The front axle of a field vehicle rocks on a fixed pin so that all wheels stay on the ground. A bush at each end of the axle's pivot tube runs on that pin.

1. Tube: 120 mm long, bored to 42 mm, 55 mm outside.
2. Pin: 34.96 mm in diameter, held in two plates whose facing sides are 130 mm apart, with the tube midway between them.
3. Grease leaves the pin through a 4 mm cross hole, 24 mm from the tube's middle, and must reach both bushes.
4. Motion: 10° each way, slow and frequent.
5. Load in hard braking: up to 14 kN across one bush, and 2.6 kN along the pin against one plate.
6. End play of about 0.5 mm a side.
7. Mud, dust and rain. 60 pieces a year.

A slow, greased, heavily loaded joint suits phosphor bronze. The bore bears over 33.5 mm, so 14 kN gives 14,000 / (35 x 33.5) = 12 MPa, which greased bronze carries at this speed.

The braking force along the pin calls for a flange. At 52 mm across it sees about 2.4 MPa. It is 4.5 mm thick, which fills the 5 mm between tube and plate but for the wanted 0.5 mm.

The sleeve goes 30 mm into the tube. It stops 4 mm short of the grease hole's edge, so the space between the bushes fills and feeds both.

The outside is 42.08 mm, a 0.08 mm press fit. Pressing closes the bore by about 0.06 mm, so it is turned to 35.1 mm and ends with some 0.08 mm of play on the pin. Bore and seat are turned in one chucking to keep them concentric.

The part in FreeCAD (millimetres):

```python
"""Pivot bush; origin on its axis in the tube's end face, 60 mm from the tube's middle, z outward to the plate."""

import FreeCAD as App
import Part
from FreeCAD import Vector

PIVOT_D = 35
BUSH_OD = 42
BUSH_L = 30
BUSH_FLANGE = 4.5
BUSH_FLANGE_D = 52


def turned(*points):
    """Revolves a section of (radius, height) points about z."""
    section = [Vector(r, 0, z) for r, z in points]
    face = Part.Face(Part.makePolygon(section + section[:1]))
    return face.revolve(Vector(0, 0, 0), Vector(0, 0, 1), 360)


bore, out = PIVOT_D / 2 + 0.05, BUSH_OD / 2 + 0.04  # pressed in 0.08 tight, which closes the bore by about 0.06
bush = turned(
    (bore + 0.5, BUSH_FLANGE),
    (BUSH_FLANGE_D / 2, BUSH_FLANGE),
    (BUSH_FLANGE_D / 2, 0),
    (out, 0),
    (out, 1 - BUSH_L),
    (out - 0.6, -BUSH_L),
    (bore + 0.5, -BUSH_L),
    (bore, 0.5 - BUSH_L),
    (bore, BUSH_FLANGE - 0.5),
)

result = bush
Part.show(result)
```
